A toothed pulley slides onto a gearbox shaft in the robot's wheel drive and has to be kept from creeping off. Design the washer at the shaft's end.

Measured from the shaft's axis and the pulley's outer face: the shaft is 14 mm across and ends 0.5 mm inside that face. It has an M5 thread in its end. The aluminium pulley's bore is also 14 mm, with a keyway 5 mm wide that reaches 9.3 mm from the axis. The pulley's flange is 43 mm across. An M5 screw with wedge-lock washers, 9 mm across, clamps everything with about 4 kN. Wash water reaches the drive. 800 a year, two to each robot.

The washer must bridge the bore and press on the pulley alone. The shaft ends 0.5 mm short, so a flat disc does that.

I make it 22 mm across. Its edge then lies 1.7 mm beyond the keyway's top, so the disc closes the keyway and keeps the key in. On the pulley it bears on about 215 mm², and 4 kN gives 19 MPa, which is mild for aluminium.

The load enters through lock washers only 9 mm across and leaves outside the 14 mm bore, so a thin washer would dish. At 3 mm the shear round the lock washers is 4,000 / (π × 9 × 3) = 47 MPa. Dishing is bending, and that decides the thickness. The lock washers press at about 3.6 mm from the axis and the bore's edge holds at 7 mm, so the moment across the disc is 4,000 × (7 − 3.6) / π = 4,330 N·mm. Stainless 304 yields at about 210 MPa, so the disc folds only at 210 × (22 − 5.5) × 3² / 4 = 7,800 N·mm, though the hole's edge may yield a little as the screw is tightened. At 2 mm it would fold at 3,470 N·mm, so 3 mm it is. The hole is 5.5 mm, for M5.

Stainless 304 doesn't rust. The laser cuts disc and hole together, and tumbling takes off the burr that would keep it from lying flat.

CAD program (FreeCAD, mm):

```python
"""Pulley washer."""

import FreeCAD as App
import Part
from FreeCAD import Vector

CLEAR = {3: 3.4, 4: 4.5, 5: 5.5, 6: 6.6}
COLLAR_D = 22
WASHER_T = 3

outside = COLLAR_D
inside = CLEAR[5]
length = WASHER_T

ring = Part.makeCylinder(outside / 2, length)
hole = Part.makeCylinder(inside / 2, length + 2, Vector(0, 0, -1))

result = ring.cut(hole)
Part.show(result)
```
